- Carries the load on a linear axis's slider. 1,000 a year.
- Datum: centre of the slider's top, 78 × 36 mm; x along the axis.
- Slider: M4 threads at (±19, ±12.5); 4 mm dowels, 5 mm proud, at (4, ±12.5); grease inlet at (−12, −12.5).
- Tooling plate, 14 mm up: M6 threads at (±37.5, ±31.5), 5 mm dowel holes at (0, ±31.5).
- Dust strip, 48 mm wide, runs along x, its underside 7.5 mm up. Its ramps, 44 mm wide, start at x = ±27.5.
- Fixed side covers end 2 mm below the datum.
- Moulded cover: roof from 11 to 13 mm up, with 16.6 × 12.6 mm windows at the six tooling holes; it needs edges to hold on to.
- Side y−: M4 grease nipple, within reach. Side y+: sensor flag on M3 screws at x = ±4, 4 mm up.
- Loads: 30 kg; 363 N along x at the top.

The strip must pass through the table, between the slider below and the load above. So a low deck joins two side bars, and the strip runs between them. The bars are 51 mm apart, 1.5 mm clear of it on each side.

The deck is 6.5 mm thick, 1 mm under the strip, and 54 mm long, just short of the ramps. Its M4 heads are sunk 4.2 mm. Half the payload, 147 N, acts 13.5 mm outside the slider: 147 × 13.5 / (54 × 6.5² / 6) = 5 MPa, very little.

Six pads, 16 × 12 mm, rise through the cover to 14 mm. Only they meet the tooling plate, 1 mm above the roof. Between them the bars stop at 11 mm.

A 3 mm passage inside the deck takes grease from a nipple recessed 4 mm in the side. Rebates along the lower edges hold the cover's catches.

It is milled from 6061 plate on four sides and nickel plated.

The model, in CadQuery:

```python
"""Table."""

import math
import cadquery as cq

PITCH = {3: 0.5, 4: 0.7, 6: 1.0}
CLEARANCE = {3: 3.4, 4: 4.5}
COUNTERBORE = {3: 6, 4: 7.5}
RUN_OUT = 3  # pitches drilled past a blind thread
REAM_STOCK, REAM_RUN_OUT = 0.2, 1
DRILL_POINT = 118
LEAD_IN = 0.5
DOWEL_D = 4
TOP_Y = 12.5
PIN_X = 4
TABLE_SCREWS = [(x, side * TOP_Y) for x in (-19, 19) for side in (-1, 1)]
TABLE_DOWELS = [(PIN_X, side * TOP_Y) for side in (-1, 1)]
PAD_L, PAD_W, PAD_PITCH, PAD_Y, PAD_H, PAD_EDGE = 16, 12, 37.5, 31.5, 14, 0.4
PADS = [(i * PAD_PITCH, side * PAD_Y) for side in (-1, 1) for i in (-1, 0, 1)]
PAD_THREAD, PAD_DOWEL_D = 6, 5
PAD_TAP, PAD_DOWEL_DEPTH = 9, 6
TABLE_L, TABLE_W = 2 * PAD_PITCH + PAD_L, 2 * PAD_Y + PAD_W
BAR_H, DECK_L, DECK_T, DECK_R, DECK_SINK = 11, 54, 6.5, 3.5, 4.2
REBATE_W, REBATE_H = 0.9, 1.8  # for the cover's catches
GREASE_X, GREASE_Z, GREASE_D = -12, 4, 3
NOTCH_W = 9
NOTCH_H = 9
NIPPLE_SINK = 4
NIPPLE_TAP = 5.5
FLAG_SCREW_X = 4
FLAG_TAP = 6


def turned(*corners):
    """A solid of revolution about z through (diameter, z) corners."""
    return cq.Workplane("XZ").polyline([(d / 2, z) for d, z in corners]).close().revolve(360, (0, 0, 0), (0, 1, 0))


def point_of(d):
    return d / 2 / math.tan(math.radians(DRILL_POINT / 2))


def plain(d, depth, chamfer=0):
    mouth = [(d + 2 * chamfer, 0), (d, -chamfer)] if chamfer else [(d, 0)]
    return turned((0, 0), *mouth, (d, -depth), (0, -depth))


def drilled(d, depth):
    return turned((0, 0), (d, 0), (d, -depth), (0, -depth - point_of(d)))


def tapped(size, depth, chamfer=0):
    return plain(size, depth, chamfer).union(drilled(size - PITCH[size], depth + RUN_OUT * PITCH[size]))


def reamed(d, depth, chamfer=0, run_out=REAM_RUN_OUT):
    return plain(d, depth, chamfer).union(drilled(d - REAM_STOCK, depth + run_out))


def holes(hole, plane, places):
    return cq.Workplane(plane).pushPoints(places).eachpoint(lambda loc: hole.val().moved(loc), True)


def flank(y, x=0):
    """Looks outward at y; places on it are (along, z) from x."""
    side = math.copysign(1, y)
    return cq.Plane((x, y, 0), (-side, 0, 0), (0, side, 0))


def underside(z):
    """Looks down; places on it are (x, -y)."""
    return cq.Plane((0, 0, z), (1, 0, 0), (0, 0, -1))


NIPPLE_Y = NIPPLE_SINK - TABLE_W / 2
GREASE_REACH = -NIPPLE_Y - TOP_Y + 1
FLAG_SCREWS = [(side * FLAG_SCREW_X, GREASE_Z) for side in (-1, 1)]

bar_in = TABLE_W / 2 - PAD_W
pad_top = cq.Plane.XY(origin=(0, 0, PAD_H))

# Deck and bars
table = (
    cq.Workplane("XY")
    .rect(DECK_L, TABLE_W)
    .extrude(PAD_H)
    .pushPoints([(0, -PAD_Y), (0, PAD_Y)])
    .rect(TABLE_L, PAD_W)
    .extrude(PAD_H)
    .edges("|Z exc (<X or >X)")
    .fillet(DECK_R)
    .edges("|Z and (<X or >X)")
    .fillet(0.5)
)

# Pads left standing on the bars
table = (
    table.cut(
        cq.Workplane("XY", origin=(0, 0, DECK_T))
        .box(TABLE_L, 2 * bar_in, PAD_H, centered=(True, True, False))
    )
    .cut(
        cq.Workplane("XY", origin=(0, 0, BAR_H))
        .rarray(PAD_PITCH, 1, 2, 1)
        .rect(PAD_PITCH - PAD_L, TABLE_W)
        .extrude(PAD_H)
    )
    .faces(">Z")
    .edges()
    .chamfer(PAD_EDGE)
)

# Rebates along both flanks
table = table.cut(
    cq.Workplane("XY").rarray(1, TABLE_W, 1, 2).box(TABLE_L, 2 * REBATE_W, 2 * REBATE_H)
)

# Pad threads and dowel holes
table = table.cut(
    holes(tapped(PAD_THREAD, PAD_TAP, 0.2), pad_top, [p for p in PADS if p[0]])
).cut(
    holes(reamed(PAD_DOWEL_D, PAD_DOWEL_DEPTH, LEAD_IN), pad_top, [p for p in PADS if not p[0]])
)

# Deck screws and dowels
table = (
    table.copyWorkplane(cq.Workplane("XY", origin=(0, 0, DECK_T)))
    .pushPoints(TABLE_SCREWS)
    .cboreHole(CLEARANCE[4], COUNTERBORE[4], DECK_SINK)
    .pushPoints(TABLE_DOWELS)
    .hole(DOWEL_D)
)

# Flag screws
table = table.cut(holes(tapped(3, FLAG_TAP), flank(TABLE_W / 2), FLAG_SCREWS))

# Grease nipple pocket and passage
nipple_pocket = (
    cq.Workplane(flank(NIPPLE_Y, GREASE_X))
    .rect(NOTCH_W, 2 * (NOTCH_H - 0.5))
    .extrude(NIPPLE_SINK)
    .edges("|Y and >Z")
    .fillet(3.5)
)
nipple_hole = tapped(4, NIPPLE_TAP).union(drilled(GREASE_D, GREASE_REACH))
table = (
    table.cut(nipple_pocket)
    .cut(holes(nipple_hole, flank(NIPPLE_Y, GREASE_X), [(0, GREASE_Z)]))
    .cut(holes(drilled(GREASE_D, GREASE_Z), underside(0), [(GREASE_X, TOP_Y)]))
)

result = table
```
